A case is wanted that keeps grease round a slow worm under a parking robot, and road grit off it; the yearly need is 400, half of them for left-hand worms. From the worm's axis, midway between two bearing blocks whose faces stand 138 apart, each block offers a recess 64.6 across and 2 deep; the worm is 56 across and 60 long, and a toothed segment 28 thick, with a tip radius of 104.35 about a pivot 124.35 to one side and 1 mm off the middle, sweeps into it. The floor lies 45.5 below, and a plate 43 above has a 20 mm hole through which grease is refilled.

The case carries no load, only grease, so it is a thin PBT tube. It is the same from both ends, so one mould serves both hands of worm.

It is 64 across and 141.2 long, which leaves 0.8 mm of end play in the blocks' recesses. That is too little for PA6, which grows by about 0.7 % as it takes up moisture from the air: 1.0 mm over this length, and about 3 mm when soaked, so a PA6 case would jam between the blocks. PBT grows by less than 0.2 mm here, which leaves at least 0.6 mm for heat and the mould's tolerance. The bore clears the worm by 1.5 mm. Two cores meet in its middle, so it widens toward each end with 0.6 degrees of draft, and the wall goes from 2.5 mm to about 1.8.

A slot of 102 × 30 lets the segment in with about 1 mm above and below. A third slide forms it.

Two legs, 2.5 thick at the tube and 2.2 at the foot, stand on the floor and keep the slot level with the segment. A filler neck 16 across rises to 1 mm below the plate's hole, so grease goes in without taking the drive apart.

The model, in build123d:

```python
"""Worm cover. Holds grease round the worm, and grit off it. The sector enters by the slot at +x; its legs stand on the seat and keep it upright. y is up."""

from math import radians, tan
from build123d import *

X, Y, Z = Vector(1, 0, 0), Vector(0, 1, 0), Vector(0, 0, 1)
PLATE, CLEARANCE = 8, 15
BASE_TOP = CLEARANCE + PLATE
SEAT_DEPTH = 1.5
SEAT_Z = BASE_TOP - SEAT_DEPTH
BRIDGE_Z = 110
LEDGE_Z = 53
SECTOR_T = 28
WORM_Z = LEDGE_Z + SECTOR_T / 2
BLOCK_Y, INNER_BLOCK_Y = 225, 87  # faces toward the worm, which has a bearing on each side
BLOCK_W = 85
COVER_D, COVER_WALL, COVER_SEAT, COVER_SLOT, COVER_FOOT, FILLER_D = 64, 2.5, 2, (102, 30), 30, 16  # the grease case round each worm
COVER_HALF, COVER_LEG, COVER_DRAFT = (BLOCK_Y - INNER_BLOCK_Y) / 2 + COVER_SEAT - 0.4, 2.8, 0.6  # the end play suits PBT; PA6 would swell and jam


def frame(at, axis=Z, x=None):
    return Location(Plane(origin=Vector(at), z_dir=axis, x_dir=x))


def turned(profile):
    """A body of revolution about z from (radius, z) corners."""
    profile = [p for p, q in zip(profile, [*profile[1:], profile[0]]) if p != q]
    return Solid.revolve(Face(Wire.make_polygon([(r, 0, z) for r, z in profile])), 360, Axis.Z)


def corner_radius(width, height):
    return min(10, min(width, height) / 2 - 1)


def outline(points, radius=0, windows=(), rounds=()):
    """A plate's shape: its corners, less windows (x, y, width, height) and round holes (x, y, d)."""
    with BuildSketch() as shape:
        add(Face(Wire.make_polygon(points if sum(a[0] * b[1] - a[1] * b[0] for a, b in zip(points, [*points[1:], points[0]])) > 0 else points[::-1])))
        if radius:
            fillet(shape.vertices(), radius)
        for x, y, w, h in windows:
            with Locations((x, y)):
                RectangleRounded(w, h, corner_radius(w, h), mode=Mode.SUBTRACT)
        for x, y, d in rounds:
            with Locations((x, y)):
                Circle(d / 2, mode=Mode.SUBTRACT)
    return shape.sketch


def span(x0, x1, y0, y1):
    return [(x0, y0), (x1, y0), (x1, y1), (x0, y1)]


def rod(d, at, way, length, mode=Mode.ADD):
    add(Solid.make_cylinder(d / 2, length, Plane(origin=Vector(at), z_dir=way)), mode=mode)


BLOCK_SPAN = (-BLOCK_W / 2, BLOCK_W / 2, SEAT_Z - WORM_Z, BRIDGE_Z - WORM_Z)


def cover_bore():
    """It widens from the middle toward each end."""
    waist = COVER_D / 2 - COVER_WALL
    mouth = waist + COVER_HALF * tan(radians(COVER_DRAFT))
    return turned([(0, -COVER_HALF), (mouth, -COVER_HALF), (waist, 0), (mouth, COVER_HALF), (0, COVER_HALF)])


def cover_slot():
    length, height = COVER_SLOT
    return Solid.extrude_taper((Plane.YZ.offset(COVER_D / 4) * outline(span(-height / 2, height / 2, -length / 2, length / 2), 1)).face(), COVER_D / 2 * X, -COVER_DRAFT)


wall, top, lean = COVER_D / 2 - 2 * COVER_WALL, BLOCK_SPAN[3] - 1, tan(radians(COVER_DRAFT))
filler = lambda r, slope: frame((0, 0, 0), Y) * turned([(0, wall), (r, wall), (r + slope * (top - wall), top), (0, top)])
with BuildPart() as cover:
    rod(COVER_D, -COVER_HALF * Z, Z, 2 * COVER_HALF)
    with BuildSketch(Plane.XZ.offset(COVER_D / 4)):
        with Locations((-COVER_FOOT / 2, 0), (COVER_FOOT / 2, 0)):
            Rectangle(COVER_LEG, COVER_SLOT[0])
    extrude(amount=-BLOCK_SPAN[2] - COVER_D / 4, taper=COVER_DRAFT)
    add(filler(FILLER_D / 2, -lean))
    add([cover_bore(), cover_slot(), filler(FILLER_D / 2 - COVER_WALL, lean)], mode=Mode.SUBTRACT)

result = cover.part
```
